The wire feeder's case is a tray of 2 mm aluminium 5052 sheet. Its front wall stands 214 mm high and is joined to the floor only by a bend. The torch cable plugs into that wall and makes it sway. Stiffen it, left and right.

In the corner between wall and side, measure back from the wall's inner face and up from the tray's underside. A side lip, 24 mm high, runs along the floor's edge. The bends take up the lowest 4 mm. The socket is 114 mm up, nearer to one side, so of a 100 N pull on the cable one side takes 83 N. A hood closes over the outside of the lips, so nothing may stand outward. The tray is powder coated afterwards. Each feeder needs two, which makes 800 a year.

A flat plate standing on edge behind the wall is a light stiffener. I cut it from the tray's own 5052 sheet, 2 mm, as it welds well and takes the coating with the rest. One shape serves both sides.

It stands against the inside of the lip, with its edge on the wall. It is 60 mm deep at the foot and tapers to 8 mm at the top, 192 mm up, as the bending moment falls with height. The foot reaches 4 mm above the lip, which leaves an edge to weld along. The lower edge starts 6 mm up and clears the bends.

At the top of the foot, 28 mm up, 83 N at a lever of 86 mm makes 7.1 N m. The section there has 2 × 60² / 6 = 1,200 mm³, so the stress is only 6 MPa. The free corners are rounded 3 mm for the coating.

CAD program (FreeCAD, mm):

```python
"""Tray gusset. Its x runs forward to the inside of the front wall, and its y up from the underside of the tray."""

import FreeCAD as App
import Part
from FreeCAD import Vector

CASE_SHEET = 2
TRAY_LIP = 24
BRACE_FOOT, BRACE_HIGH = 60, 192  # the gussets that tie the front wall to the lips

low = 3 * CASE_SHEET
points = [(0, low), (0, BRACE_HIGH), (-8, BRACE_HIGH), (-BRACE_FOOT, TRAY_LIP + 4), (-BRACE_FOOT, low)]
outline = Part.makePolygon([Vector(x, y, 0) for x, y in points + points[:1]])
gusset = Part.Face(outline).extrude(Vector(0, 0, CASE_SHEET))

# round the upright edges away from the front wall
corners = [e for e in gusset.Edges if e.BoundBox.ZLength > CASE_SHEET / 2 and e.CenterOfMass.x < -1]
gusset = gusset.makeFillet(3, corners)

result = gusset
Part.show(result)
```
